Under the top ring of a hobby robot's body, this piece holds the lower end of a pivot on which a motor arm swings, and it also stops the arm. From the pivot's bolt and the ring's underside: the ring has M6 holes at the pivot and 28 mm along the rim away from the motor, 7 mm inward; a 17.9 mm sleeve on the pivot ends 10.8 mm down, with a 10 mm thick arm on it whose heel is to be stopped 16 mm from the pivot, on the side away from the motor. Below the arm hangs a 51 mm gearbox, its axis 44 mm along and 12.7 mm inward, which swings 6 degrees further inward; the pivot is pulled sideways with up to about 75 N, and one block a year is made, for dry rooms.

The arm slides on this block, so I choose acetal, routed from 20 mm sheet. Its top face lies against the ring. On the motor's side a rebate 10.8 mm deep makes room for sleeve and arm, and 9.2 mm of material stays below to carry the sleeve's end.

The rebate ends in a step 16 mm from the pivot. That step is the stop for the arm's heel. The full-height part behind it takes the second bolt, and with two bolts 29 mm apart the block can't turn when the arm pulls or hits the stop.

The outline is 55 × 46 mm with 6 mm corners. On the motor's side it reaches only 15 mm past the pivot. At the end of the swing the gearbox's axis comes in to 42.4 mm, so 42.4 − 25.5 − 15 = 1.9 mm of air remains. Both holes are 6.6 mm, which lets the block settle to the ring's holes.

The part in CadQuery (millimetres):

```python
"""Pivot block, the right way up. x runs along the rim toward the motor and y outward, both from the ring's middle,
so the pivot's bolt is at (-44, 168); z = 0 is the block's underside, and the ring's underside lies at z = 20."""

import cadquery as cq

BODY_R = 226
CLEAR = {3: 3.4, 4: 4.5, 5: 5.5, 6: 6.6, 8: 9, 10: 11}
PIVOT, BLOCK_BOLT = (-44, 168), (-72, 161)
ARM_T = 10
ARM_PLAY = 0.15
BLOCK_U, BLOCK_V, BLOCK_STEP, BLOCK_T, BLOCK_R = (-84, -29), (143, 189), -60, 20, 6
SLEEVE_L = ARM_T + 2 * ARM_PLAY
COLLAR_T = 2
COLLAR_SINK = 1.5
REBATE = SLEEVE_L + COLLAR_T - COLLAR_SINK

# the arm swings in this rebate
rebate = cq.Workplane("XY", origin=(BLOCK_STEP, 0, BLOCK_T - REBATE)).box(BODY_R, BODY_R, REBATE, centered=False)

block = (
    cq.Workplane("XY", origin=(BLOCK_U[0], BLOCK_V[0], 0))
    .box(BLOCK_U[1] - BLOCK_U[0], BLOCK_V[1] - BLOCK_V[0], BLOCK_T, centered=False)
    .edges("|Z")
    .fillet(BLOCK_R)
    .cut(rebate)
    .copyWorkplane(cq.Workplane("XY", origin=(0, 0, BLOCK_T)))
    .pushPoints([PIVOT, BLOCK_BOLT])
    .hole(CLEAR[6])
)

result = block
```
